This box holds a floor robot's swinging right wheel; x runs outward from the robot's centre plane, y rearward from the axle and z up from the floor. The wheel's arm, with a 66 × 16 mm tyre centred at x = 109.5, turns 24° about y = −49, z = 30.5 on a 28 mm sleeve that reaches in to x = 95.7, and a spring 6.5 mm thick pulls it with 9 N from x = 124.1, y = 27.5, z = 58. A cover at x = 135.6, screwed on at (y, z) = (−62.5, 62), (35.5, 63.5) and (42, 31), may push the roof up with 310 N at z = 67.8, and ribs under the robot's top cross above the roof at z = 70.6; the chassis has a floor at z = 12.2, a rim at z = 20.9 and bosses that end at z = 24 for upright 2.9 mm screws at (x, y) = (92, −31) and (108, 48.5), and 50,000 boxes are needed yearly.

Everything inside goes in from the outer side, so the box is an ABS moulding drawn along the axle and open outward. Its inner wall is 1.8 mm thick. The walls round it start at 2.2 mm and taper to about 1.4 mm at the mouth, because both faces have draft.

The arm's sleeve turns in a 28.5 mm bore. A collar makes that bearing 3.8 mm wide, where the wall alone would give 1.8.

The spring hooks over a long post. A 3 mm rib joins the post to the roof and ends at x = 123.7, so the hook rests on it and the coils stay about 3 mm outside the tyre.

The screws to the chassis stand upright, across the mould's pull. The two feet therefore have open slots, which need no slides. They also help hold the box down when the cover pushes the roof up, and that has to be load-tested. The roof can't carry the 310 N alone: as a beam 68 mm long, 36 mm wide and on average 1.8 mm thick, clamped at both ends, it would see 310 × 68 / 8 / (36 × 1.8² / 6) = 136 MPa, and ABS yields at about 40. It bends up 1.3 mm and then bears on the ribs of the robot's top, so the test needs the top screwed on. The foot of the walls stands just over the chassis rim, and the inner wall reaches lower to close the well.

The part in build123d (millimetres):

```python
"""Right wheel housing. Here x runs rearward from the axle, y up from the floor, and outward is -z: the left housing, drawn with z outward, is mirrored."""

from functools import cache
from math import atan2, cos, degrees, radians, sin, tan
from build123d import *

DRAFT = 0.6
WALL = 2.2
SMALL_CORNER = 0.8
CLEAR = 3.2
SMALL_PILOT = 1.8
UNDER = 10  # ground clearance
FLOOR = UNDER + WALL
WELL_IN = 99.5
WELL_REAR = 38.6
PIVOT = (-49, 30.5)
SLEEVE_R = 14.2
HOUSING_HOOK = (27.5, 58)
HOOK_D = 4
WHEEL_SPRING_X = 124.1
WHEEL_WIRE = 0.8
HOOK_SEAT = WHEEL_SPRING_X - WHEEL_WIRE / 2  # the spring's hooks lie on ribs that keep its coils off the tyre
HOUSING_IN = 97.7
COVER_IN = 135.6
HOUSING_FOOT = 21
EAR_Z = 24
EAR_T = 3
EAR_HALF = 4.8
HOUSING_ROOM = [(-64, 56), (-56, 64), (-42, 67.5), (26, 67.5), (WELL_REAR, 55)]
COVER_SCREWS = [(-62.5, 62), (35.5, 63.5), (42, 31)]
MODULE_SCREWS = [(92, -31), (108, 48.5), (143.6, -4)]  # in plan


def toward(point, length, angle):
    return (point[0] + length * cos(radians(angle)), point[1] + length * sin(radians(angle)))


def bearing(a, b):
    return degrees(atan2(b[1] - a[1], b[0] - a[0]))


def rect(x0, y0, x1, y1, radius=0.0):
    with BuildSketch() as outline:
        with Locations(((x0 + x1) / 2, (y0 + y1) / 2)):
            Rectangle(abs(x1 - x0), abs(y1 - y0))
        if radius:
            fillet(outline.vertices(), radius)
    return outline.sketch


def disc(radius, at=(0, 0)):
    with BuildSketch() as outline:
        with Locations(at):
            Circle(radius)
    return outline.sketch


def polygon(points, radius=0.0):
    if sum(a[0] * b[1] - a[1] * b[0] for a, b in zip(points, [*points[1:], points[0]])) < 0:
        points = points[::-1]
    with BuildSketch() as outline:
        Polygon(*points, align=None)
        if radius:
            fillet(outline.vertices(), radius)
    return outline.sketch


def bar(a, b, width):
    line = bearing(a, b)
    return polygon([toward(a, width / 2, line - 90), toward(b, width / 2, line - 90), toward(b, width / 2, line + 90), toward(a, width / 2, line + 90)])


def lobes(circles):
    with BuildSketch() as outline:
        for at, radius in circles:
            with Locations(at):
                Circle(radius)
    return outline.sketch


def prism(outline, z0, z1, draft=DRAFT):
    """The outline, true to size at z0, drawn to z1. It narrows by the draft on its way, or widens if that is negative."""
    solid = Solid.extrude(Pos(0, 0, z0) * outline.faces()[0], (0, 0, z1 - z0))
    if not draft:
        return solid
    flanks = [face for face in solid.faces() if abs(face.normal_at().Z) < 0.5]
    return solid.draft(flanks, Plane((0, 0, z0), z_dir=(0, 0, z1 - z0)), draft)


def flat(outline, z0, z1):
    return prism(outline, z0, z1, 0)


def block(x0, y0, x1, y1, z0, z1, draft=0.0):
    return prism(rect(x0, y0, x1, y1), z0, z1, draft)


def rod(at, diameter, z0, z1):
    return Solid.make_cylinder(diameter / 2, abs(z1 - z0), Plane((*at, min(z0, z1))))


def post(at, diameter, z0, z1, draft=DRAFT):
    """A round boss or core pin that narrows from z0 to z1."""
    height = abs(z1 - z0)
    return Solid.make_cone(diameter / 2, diameter / 2 - height * tan(radians(draft)), height, Plane((*at, z0), z_dir=(0, 0, z1 - z0)))


def rib(a, b, thickness, z0, z1):
    return prism(bar(a, b, thickness), z0, z1)


def at_height(edges, z):
    return ShapeList(edge for edge in edges if all(abs((edge @ k).Z - z) < 0.001 for k in (0, 0.3, 0.6)))


def inside_corners(body, *features, turn=45):
    """The edges at which the surface turns inward by so many degrees or more: all, or those that lie on these features."""
    sides = {}
    for face in body.faces():
        for edge in face.edges():
            sides.setdefault(edge, []).append((face.normal_at(edge @ 0.5), edge % 0.5))
    corners = [edge for edge, ((first, way), *others) in sides.items() if others and first.cross(others[0][0]).dot(way) < -sin(radians(turn))]
    return ShapeList(edge for edge in corners if not features or any(feature.solid().is_inside(edge @ 0.5, 0.01) for feature in features))


def turned(profile, at=(0, 0)):
    """A profile of (radius, z), or its sketch, revolved about an upright axis."""
    section = polygon(profile) if isinstance(profile, list) else profile
    return Solid.revolve(Plane.XZ.location * section.faces()[0], 360, Axis.Z).translate((*at, 0))


def along_y(outline, y0, y1):
    """An outline in (x, z), drawn along y."""
    return flat(outline, -y1, -y0).transform_shape(Plane.XZ.reverse_transform)


def bore(at, diameter, mouth, bottom, draft=0.0):
    """A pin's or bush's hole with its lead-in."""
    lead, end = 0.3 if bottom > mouth else -0.3, diameter / 2 - abs(bottom - mouth) * tan(radians(draft))
    return turned([(0, mouth), (diameter / 2 + 0.3, mouth), (diameter / 2, mouth + lead), (end, bottom), (0, bottom)], at)


def pilot(at, diameter, mouth, bottom):
    """The cored hole for a tapping screw."""
    return bore(at, diameter, mouth, bottom, DRAFT)


def housing_outline(wall, foot):
    front, rear = HOUSING_ROOM[0][0], HOUSING_ROOM[-1][0]
    with BuildSketch() as outline:
        add(polygon([(front, -20), *HOUSING_ROOM, (rear, -20)], 6))
        if wall:
            offset(amount=wall)
        add(rect(-100, foot, 100, 100), mode=Mode.INTERSECT)
    return outline.sketch


def fork_ear(y, z, root, screw, tip, half=EAR_HALF, thickness=EAR_T):
    """A foot drawn along the pull from its root, with an open slot for an upright screw."""
    way = 1 if tip > root else -1
    ear = block(y - half, z, y + half, z + thickness, root, tip, DRAFT)
    gap = disc(CLEAR / 2, (y, screw)) + polygon([(y - CLEAR / 2, screw), (y + CLEAR / 2, screw), (y + CLEAR / 2 + 0.2, tip + way), (y - CLEAR / 2 - 0.2, tip + way)])
    return ear - along_y(gap, z - 1, z + 4)


@cache
def make_left_wheel_housing():
    (inner_x, inner_y), (rear_x, rear_y), _ = MODULE_SCREWS
    front, rear = HOUSING_ROOM[0][0] - WALL, WELL_REAR + WALL
    with BuildPart() as housing:
        add(prism(housing_outline(WALL, HOUSING_FOOT) + lobes([(at, 2.7) for at in COVER_SCREWS]), HOUSING_IN, COVER_IN))
        add(prism(housing_outline(0, 5), WELL_IN, COVER_IN + 1, -DRAFT) - [post(at, 5.3, HOUSING_IN, COVER_IN + 2) for at in COVER_SCREWS], mode=Mode.SUBTRACT)
        fillet(at_height(inside_corners(housing.part), WELL_IN), SMALL_CORNER)
        add(flat(polygon([(front, HOUSING_FOOT + 2), (front, 16), (-60, 16), (-54, FLOOR), (rear, FLOOR), (rear, HOUSING_FOOT + 2)]), HOUSING_IN, WELL_IN))
        add(rod(PIVOT, 2 * SLEEVE_R + 4, HOUSING_IN - 2, HOUSING_IN))
        add([rib(HOUSING_HOOK, (HOUSING_HOOK[0], 66.5), 3, WELL_IN, HOOK_SEAT), post(HOUSING_HOOK, HOOK_D + 0.6, WELL_IN, COVER_IN - 0.3)])  # the cover keeps the spring on
        add([fork_ear(inner_y, EAR_Z, HOUSING_IN + 0.5, inner_x, inner_x - 3.5), fork_ear(rear_y, EAR_Z, HOUSING_IN, rear_x, rear_x + 3.5)])
        add(block(WELL_REAR + 1, EAR_Z, rear_y - 2.6, EAR_Z + EAR_T, HOUSING_IN, rear_x + 3.5, DRAFT))
        add([bore(PIVOT, 2 * SLEEVE_R + 0.1, WELL_IN + 0.1, HOUSING_IN - 3), *[pilot(at, SMALL_PILOT, COVER_IN, COVER_IN - 16) for at in COVER_SCREWS]], mode=Mode.SUBTRACT)
    return housing.part


left = make_left_wheel_housing()

with BuildPart() as right:
    add(left.mirror(Plane.XY))

result = right.part
```
